- Turning output of a robot joint; leads pass through it.
- Datum: axis and outer face; depths go inward.
- Outside: brackets or grippers on a 50 mm flange, bevelled to a flat face of 45 mm, eight M5 on a 35 mm circle, 22.5° off the axes; 3 mm dowels at (0, ±17.5); a cable sleeve with a 26 mm flange, 3.5 deep.
- Main bearing: bore 50, depth 3.5 to 8.5, in a cover opening of 53 mm. A clamp ring holds it from inside, with a spigot that ends at depth 7.5 and four M3 on a 21 mm radius at 81°, 137° and opposite.
- Torque spring: on a 22 mm radius, 4 mm dowels at 178.5° and 226.5°, M3 at 194.5° and 210.5°, and opposite.
- Gear bearing: bore 17, depth 21.4 to 26.4. Encoder ring of the same bore, to depth 39.2.
- Case floor at depth 42.4; 15 mm clear bore.
- 38 N m torque, 76 N m tilt at peak.
- 250 a year.

Two bearings, a magnet ring and the tool face must all run true to one axis, so disc and cable tube are turned as one piece. I choose 7075-T6 because the tool threads are used again and again, and the tube's wall is only 1 mm.

The disc is 7.5 mm thick. A 52.4 mm collar stops the main bearing, whose seat is 0.01 mm oversize. The tube steps down to 17 mm for the gear's bearing and ends at depth 42, 0.4 mm short of the case floor.

Peak torque puts 38 / (4 × 0.022) = 430 N on each spring dowel, about 26 MPa in a hole 4.2 mm deep. Only 1 mm of metal is left between these holes and the bearing seat. They are therefore bored 0.02 mm over size for bonding, since a press fit would bulge the seat.

A V-groove on the face marks zero. The hub is anodised red.

CAD program (CadQuery, mm):

```python
"""Thick hub. Its axis is z and its outer face looks up at z = 45, so a depth is 45 - z."""

import math
import cadquery as cq


def polar(radius, angle):
    return (radius * math.cos(math.radians(angle)), radius * math.sin(math.radians(angle)))


LEAD = 0.3  # lead-in of seats and bores
PIN_D = 3
PIN_HOLE = 4.7
DOWEL_PRESS = 0.02  # the holes that hold 3 mm dowels are reamed with undersize dowel reamers; all dowels are set with retaining compound
HEIGHT, SPRINGS = 45, 6
HUB_PROUD = 1.5
COVER_T = 3.5
TICK_DEEP = 0.25
HUB_TICK = (20, 23)
HUB_HOLES = [polar(17.5, 22.5 + 45 * k) for k in range(8)]
HUB_DOWELS = [(0, -17.5), (0, 17.5)]  # in the thick hubs
HUB_PIN_HOLES, HUB_PIN_D, HUB_PIN_DEEP = [polar(10, 45 * k) for k in range(8)], 1.6, 2.5
HUB_D, HUB_FACE_D, HUB_COLLAR_D, HUB_RECESS_D, HUB_RECESS, BORE = 50, 45, 52.4, 26, 3.5, 15
RING_B = 5
SPIGOT_H = 3.5
KEEPER_LIP = 1.2
KEEPER_SPIGOT = 1
ARM_RELIEF = 0.3
KEEPER_BOLTS = [polar(21, a + half) for half in (0, 180) for a in (81, 137)]
BALL_D = 17
BALL_B = 5
TUBE_STEP_D = 19
TUBE_END = 3
BEARING_PRESS = 0.012
RING_NIP, RING_PRESS = 0.03, 0.01  # the clamp ring is faced to the bearing's width, to squeeze the bearing's inner ring by this much; that ring is also set with retaining compound
SPRING_T = 1.5
SPRING_GAP = 0.4
SPRING_BOLT_R, SPRING_PAD = 22, (178.5, 194.5, 210.5, 226.5)  # dowel, screw, screw, dowel
SPRING_DOWELS, SPRING_BOLTS = [[polar(SPRING_BOLT_R, a + half) for half in (0, 180) for a in angles] for angles in (SPRING_PAD[::3], SPRING_PAD[1:3])]
SPRING_BOLT_D = 3
SPRING_DOWEL_D = 4
SPRING_DOWEL_IN = 4.2
SPRING_DOWEL_PLAY = 0.02
SPRING_THREAD, SPRING_HOLE = 5.25, 6
BALL_WEB = 2
GLUE_PLAY = 0.1

SEAM = HEIGHT - HUB_PROUD - COVER_T
RING_Z = SEAM - SPIGOT_H  # underside of the output bearing
HUB_Z = RING_Z + KEEPER_SPIGOT  # underside of the hub's disc, on which the clamp ring seats
SPRING_TOP = RING_Z - KEEPER_LIP - ARM_RELIEF
GEAR_TOP = SPRING_TOP - SPRINGS * SPRING_T - SPRING_GAP
BALL_Z = GEAR_TOP - BALL_WEB - BALL_B


def turned(profile):
    """A ring or shaft from its half section, as (diameter, z)."""
    return cq.Workplane("XZ").polyline([(d / 2, z) for d, z in profile]).close().revolve(360, (0, 0, 0), (0, 1, 0))


def blind(d, depth, drill=None, drilled=None):
    """A blind hole down from z = 0; a thread of d is drilled deeper at its core size."""
    drill, drilled = drill or d, drilled or depth
    steps = [(d, -depth), (drill, -depth)] if drill < d else []
    return turned([(0, 0), (d, 0), *steps, (drill, -drilled), (0, -drilled - drill / 2 * math.tan(math.radians(20)))])


def dowel_hole(depth, play=-DOWEL_PRESS):
    """A reamed hole down from z = 0: a press fit, or with play a slip fit."""
    return turned([(0, 0), (PIN_D + play + 2 * LEAD, 0), (PIN_D + play, -LEAD), (PIN_D + play, -depth), (0, -depth)])


def tick(inner, outer):
    """A V-groove down from z = 0, between two radii on -x."""
    return (
        cq.Workplane("YZ", origin=(-inner, 0, 0))
        .polyline([(-TICK_DEEP, 0), (0, -TICK_DEEP), (TICK_DEEP, 0)])
        .close()
        .extrude(inner - outer)
    )


def at_points(tool, points, z):
    """Copies of a tool at points on the level z."""
    shape = tool.val()
    return cq.Workplane("XY", origin=(0, 0, z)).pushPoints(points).eachpoint(lambda loc: shape.moved(loc), True)


def upward(tool):
    return tool.rotate((0, 0, 0), (1, 0, 0), 180)


def hub_outside():
    """(diameter, z) from the end of the cable tube up to the face."""
    collar, rim = RING_Z + RING_B - RING_NIP, HEIGHT - HUB_PROUD
    tube = BALL_D - GLUE_PLAY
    return [
        (tube - 0.4, TUBE_END),
        (tube, TUBE_END + 0.2),
        (tube, BALL_Z - 0.3),
        (BALL_D + BEARING_PRESS, BALL_Z),
        (BALL_D + BEARING_PRESS, BALL_Z + BALL_B),
        (TUBE_STEP_D, BALL_Z + BALL_B),
        (TUBE_STEP_D, HUB_Z),
        (HUB_D - 2 * LEAD, HUB_Z),
        (HUB_D + RING_PRESS, HUB_Z + LEAD),
        (HUB_D + RING_PRESS, collar),
        (HUB_COLLAR_D, collar),
        (HUB_COLLAR_D, rim),
        (HUB_D, rim),
        (HUB_FACE_D, HEIGHT),
    ]


def hub_inside():
    """(diameter, z) from the face down the bore."""
    floor = HEIGHT - HUB_RECESS
    return [
        (HUB_RECESS_D + 1, HEIGHT),
        (HUB_RECESS_D, HEIGHT - 0.5),
        (HUB_RECESS_D, floor),
        (BORE + 1.4, floor),
        (BORE, floor - 0.7),
        (BORE, TUBE_END + 0.5),
        (BORE + 1, TUBE_END),
    ]


def make_thick_hub():
    spring_dowel = upward(blind(SPRING_DOWEL_D + SPRING_DOWEL_PLAY, SPRING_DOWEL_IN, SPRING_DOWEL_D - 0.1, SPRING_DOWEL_IN + 0.6))
    thread = upward(blind(SPRING_BOLT_D, SPRING_THREAD, 2.5, SPRING_HOLE))
    return (
        turned(hub_outside() + hub_inside())
        .cut(at_points(spring_dowel, SPRING_DOWELS, HUB_Z))
        .copyWorkplane(cq.Workplane("XY", origin=(0, 0, HEIGHT)))
        .pushPoints(HUB_HOLES)
        .cskHole(5, 5 + 2 * LEAD, 90)
        .cut(at_points(blind(HUB_PIN_D, HUB_PIN_DEEP), HUB_PIN_HOLES, HEIGHT - HUB_RECESS))
        .cut(at_points(thread, SPRING_BOLTS + KEEPER_BOLTS, HUB_Z))
        .cut(tick(*HUB_TICK).translate((0, 0, HEIGHT)))
        .cut(at_points(dowel_hole(PIN_HOLE), HUB_DOWELS, HEIGHT))
    )


result = make_thick_hub()
```
